Inside a small drone, one part must guide the battery pack, carry the flight board above it and keep the door's hinge pins in place. Millimetres; x, y from the centre, z up from the door's inner face.
- Hull posts: (±21.5, ±13.5), tops at z 16.8, for 1.7 mm screws.
- Pack: 20 x 38 x 15, centred at y 6, warm in use. It enters from below and may swell by 1.5 in height.
- Foam pad: 14 x 10 x 2.5, glued under the tray at (0, 6). It holds the pack on the door.
- Behind the pack: plugs up to z 10.2, and up to z 15.9 between x -12 and -4.4. The pack's leads leave its rear end above the main plugs, at x -1.1 to 2.7 and x 5.3 to 9.1.
- Board: 35 x 40 x 1, held by 1.7 x 5 screws at (±14.5, ±17), underside at z 20.1. Motor socket pins stick out 2.4 below it at (±14.8, ±10.9).
- Hinge pins: 1.8 diameter, x ±12.1 to ±14.1, y 28.2, z -1.4, in cradles open at the top.
- Sideways load from the pack in a fall: 12 N.

All three jobs hang from one level, so I make a 1 mm table that rests on the hull's posts, and let everything grow up or down from it. It is ABS, injection moulded with a straight pull.

The table's height leaves 1.8 mm over the pack for swelling. The foam pad lies in that gap, and a pack swollen by 1.5 mm squeezes it to 0.3 mm, so it must be a soft, open-celled foam. Two windows over the pack let heat out, and the 12 mm bar between them carries the pad. Side walls hang 23 mm apart. Guide ribs on them, cut back at their lower ends, narrow the bay to 21 mm and lead the pack in. Two short stops at the rear end above the main plugs and stand clear of the taller one and of the leads.

The board stands on four posts 2.3 mm high. The socket pins reach 2.4 mm down, so the table has a small window under each motor socket.

At the front, two fingers reach down to 0.15 mm above the hinge pins. They close the open cradles once the tray is screwed down, which saves separate hinge clips.

The model, in build123d:

```python
"""Battery tray. x and y are as in the brief; z is 37.2 higher, so the door's inner face lies at BAY_FLOOR_Z."""

import math
from build123d import *

WALL, DRAFT, PLAY = 1.0, 1.0, 0.1
KEEL_Z = 39
BODY_SCREW = (1.7, 5)
BOSS_D = 3.6
BELLY_Z = 35.8
HATCH = (24.6, 56)
DOOR_T = 1.4
HINGE_Y = 28.2
HINGE_Z = BELLY_Z
PIVOT_D = 1.8
PIVOT_L = 2
PIVOT_PLAY = 0.15
CATCH_LEDGE_Z = 40.2
CATCH_OVERTRAVEL = 0.3
BATTERY, BATTERY_AT, BAY_FLOOR_Z = (20, 38, 15), (0, 6), BELLY_Z + DOOR_T
PACK_PLAY = (0.4, 0.6, 1.8)
BAY_W, TRAY_Z, TRAY_W, TRAY_Y, TRAY_SCREWS = 23, BAY_FLOOR_Z + BATTERY[2] + PACK_PLAY[2], 36, (-20.6, 29.4), (43, 27)
GUIDE_PITCH, GUIDE_RAMP, STOP_X, STOP_RAMP = 24, (1.2, 2.4), (-2.6, 4.2), (1.8, 3)  # ribs that lead the pack in
XT30 = (5.2, 10.2)
XH_AT = (-8.2, -19.9, BAY_FLOOR_Z + XT30[1])
BOARD_Z = TRAY_Z + WALL + 2.3
BOARD_SCREWS = (29, 34)
MOTOR_SOCKET_AT = (14.3, 10.9)
PH = dict(ways=2, pitch=2, size=(5.9, 4.5, 6), head=2, row=0.55, pin=(0.5, 3.4), hole=0.75, flipped=False)  # JST PH
TAIL_WINDOW = (3, 4.6)  # in the tray, under each motor socket
UP = (Align.CENTER, Align.CENTER, Align.MIN)
CUT = Mode.SUBTRACT


def rod(d, z0, z1, mode=Mode.ADD):
    """A plain cylinder between two heights."""
    with Locations((0, 0, min(z0, z1))):
        Cylinder(d / 2, abs(z1 - z0), align=UP, mode=mode)


def peg(d, tip, root, mode=Mode.ADD, draft=DRAFT):
    """A cylinder of diameter d at its tip, with draft toward its root."""
    radii = (d / 2, d / 2 + abs(root - tip) * math.tan(math.radians(draft)))
    with Locations((0, 0, min(tip, root))):
        Cone(*(radii if tip < root else radii[::-1]), abs(root - tip), align=UP, mode=mode)


def rib(length, width, tip, root, mode=Mode.ADD, draft=DRAFT / 2):
    """A block of that size at its tip, with draft toward its root."""
    more = 2 * abs(root - tip) * math.tan(math.radians(draft))
    ends = [Wire.make_rect(length + m, width + m, Plane.XY.offset(z)) for m, z in ((0, tip), (more, root))]
    add(Solid.make_loft(ends, ruled=True), mode=mode)


def ramp(thick, back, face, run, tip, root):
    """A guide rib that hangs from root to tip, and stands out along x from back to face; its end is cut back by the ramp run."""
    def section(z, x):
        more = (z - tip) * math.tan(math.radians(0.6))
        return Wire.make_polygon([(u, side * (thick / 2 + more), z) for u, side in ((back - more, -1), (x + more, -1), (x + more, 1), (back - more, 1))])
    add(Solid.make_loft([section(tip, face - run[0]), section(tip + run[1], face), section(root, face)], ruled=True))


def pilot(screw):
    return round(0.8 * screw[0] * 20) / 20


def clearance(screw):
    return screw[0] + 0.2


def pivot_places():
    return Locations(*[(side * (HATCH[0] + PIVOT_L) / 2, HINGE_Y) for side in (1, -1)])


top, wall_x, plug_top = TRAY_Z + WALL, (BAY_W + WALL) / 2, XH_AT[2] + 3 * PLAY
front_y, rear_y = (BATTERY_AT[1] + side * (BATTERY[1] / 2 + PACK_PLAY[1]) for side in (1, -1))
with BuildPart() as p:
    with BuildSketch(Plane.XY.offset(TRAY_Z)):
        with Locations((0, sum(TRAY_Y) / 2)):
            RectangleRounded(TRAY_W, TRAY_Y[1] - TRAY_Y[0], 2.5)
        with GridLocations(1, TRAY_SCREWS[1], 1, 2):
            SlotCenterToCenter(TRAY_SCREWS[0], 5)
        with GridLocations(*TRAY_SCREWS, 2, 2):
            Circle(clearance(BODY_SCREW) / 2, mode=CUT)
        with GridLocations(1, 23, 1, 2), Locations(BATTERY_AT):
            RectangleRounded(16, 11, 3, mode=CUT)  # cooling windows over the battery
        with GridLocations(2 * (MOTOR_SOCKET_AT[0] + PH["row"]), 2 * MOTOR_SOCKET_AT[1], 2, 2):
            RectangleRounded(*TAIL_WINDOW, 1, mode=CUT)
    extrude(amount=WALL)
    with GridLocations(2 * wall_x, 1, 2, 1), Locations((0, (front_y + rear_y) / 2 + 0.2)):
        rib(WALL, front_y - rear_y + 0.4, BAY_FLOOR_Z + CATCH_OVERTRAVEL, TRAY_Z)
    with Locations(Pos(0, front_y) * Rot(0, 0, -90)):
        ramp(HATCH[0] + PIVOT_L + WALL, -WALL, -0.1, (0.5, 1), KEEL_Z + 0.5, TRAY_Z)  # front wall
    with Locations(*[Pos(x, rear_y) * Rot(0, 0, 90) for x in STOP_X]):
        ramp(WALL, -STOP_RAMP[0] - 0.6, 0, STOP_RAMP, plug_top, TRAY_Z)  # rear stops
    with Locations(BATTERY_AT), GridLocations(1, GUIDE_PITCH, 1, 2), PolarLocations(0, 2):
        ramp(WALL, -wall_x, -BATTERY[0] / 2 - PACK_PLAY[0] - PLAY, GUIDE_RAMP, BAY_FLOOR_Z + 1, TRAY_Z)  # side guides
    with pivot_places():
        rib(PIVOT_L - 0.6, PIVOT_D - 0.2, HINGE_Z + PIVOT_D / 2 + PIVOT_PLAY, TRAY_Z)  # fingers over the pivots
        with Locations((0, (front_y + WALL / 2 - HINGE_Y) / 2)):
            rib(WALL - 0.1, HINGE_Y - front_y - WALL / 2, CATCH_LEDGE_Z + 1, TRAY_Z)
    with GridLocations(*BOARD_SCREWS, 2, 2):
        peg(BOSS_D, BOARD_Z, top)
        peg(BOSS_D + 0.6, BOARD_Z - BODY_SCREW[1] + 0.5, TRAY_Z)
        rod(pilot(BODY_SCREW), BOARD_Z, BOARD_Z - BODY_SCREW[1], CUT)

result = p.part
```
